Chips and coolant must be kept out of the middle of a two-jaw lathe chuck by a plate that carries no load and comes off whenever the setter adjusts the drive behind it. Measured from the centre of the chuck's front face, it lies flush in a recess 134 mm across and 6 mm deep, with M6 tapped holes on a 120 mm circle at 60° either side of the jaw line; a 97 mm plunger comes up to 3.5 mm behind the face, two opposed jaws 40 mm wide stand through the face and close to radius 48.6, and their inner ends slide on underneath, 3.2 mm behind the face. The yearly need is 600.

The plate has to be thin in the middle and thick enough at the rim for screw heads. It is turned from tempered 42CrMo4 bar, 133.8 mm across and 6 mm thick. The underside is hollowed over 105 mm to leave a 3 mm web. That clears the jaws by 0.2 mm, little enough to hold back most chips, and the plunger by 0.5 mm. Coolant is not fully kept out: the plate has no seal, and some seeps in over the jaws. The jaws and plunger must therefore be greased regularly, and wiped clean whenever the plate is off.

Two notches 41 mm wide let the jaws through with 0.5 mm at each side. They end at radius 46.5, so 2.1 mm stays free when the jaws are closed. Chips would pack in that gap, so the notch ends slope at 45° and the closing jaw pushes them up and out. The notch corners are rounded for the cutter.

Four button-head screws sit in counterbores 3.5 mm deep, just below the face. Blackening protects the plate.

CAD program (build123d, mm):

```python
"""Cover. Origin: centre of its face."""

from math import cos, radians, sin
from build123d import *

CLEAR = 0.5  # faces that pass without touching
EDGE = 0.5  # chamfer at the disc's outer edges
SCREW_ANGLES = (60, 120, 240, 300)  # cover screws, from the jaw line
RING_DEPTH = 0.4
WAY_W = 40
COVER_D, COVER_GAP, COVER_RING_D = 134, 0.2, 35
COVER_CIRCLE = 120
COVER_CBORE_D = 11
COVER_T = 6
COVER_HOLE_D = 6.6
COVER_CBORE_DEPTH = 3.5
HOLLOW_D, WEB_T = 105, 3  # the underside is hollowed for jaws and plunger
NOTCH_R, NOTCH_BEVEL = 46.5, 2.5  # the notches end 2 short of the closed jaws, in a ramp that lifts chips out
NOTCH_W, NOTCH_FILLET = WAY_W + 2 * CLEAR, 2
FROM_X = (Align.MIN, Align.CENTER)
DOWN = (Align.CENTER, Align.CENTER, Align.MAX)


def on_circle(diameter, angles):
    return [(diameter / 2 * cos(radians(a)), diameter / 2 * sin(radians(a))) for a in angles]


def ring_groove(d):
    """A fine 90 degree groove in the face at z = 0."""
    with BuildPart() as groove:
        with BuildSketch(Plane.XZ):
            Polygon((d / 2 - RING_DEPTH, 0), (d / 2, -RING_DEPTH), (d / 2 + RING_DEPTH, 0), align=None)
        revolve(axis=Axis.Z)
    return groove.part


with BuildPart() as cover:
    Cylinder((COVER_D - COVER_GAP) / 2, COVER_T, align=DOWN)
    chamfer(cover.edges().filter_by(GeomType.CIRCLE), EDGE)
    add(ring_groove(COVER_RING_D), mode=Mode.SUBTRACT)
    with Locations((0, 0, -WEB_T)):
        Cylinder(HOLLOW_D / 2, COVER_T, align=DOWN, mode=Mode.SUBTRACT)
    with BuildSketch():
        with PolarLocations(NOTCH_R, 2):
            RectangleRounded(NOTCH_R, NOTCH_W, NOTCH_FILLET, align=FROM_X)
    extrude(amount=-COVER_T, mode=Mode.SUBTRACT)
    with BuildSketch():
        with PolarLocations(NOTCH_R + NOTCH_FILLET, 2):
            SlotOverall(NOTCH_W, 2 * (NOTCH_BEVEL + NOTCH_FILLET), rotation=90)
    extrude(amount=-WEB_T, taper=45, mode=Mode.SUBTRACT)
    with Locations(*on_circle(COVER_CIRCLE, SCREW_ANGLES)):
        CounterBoreHole(COVER_HOLE_D / 2, COVER_CBORE_D / 2, COVER_CBORE_DEPTH)

result = cover.part
```
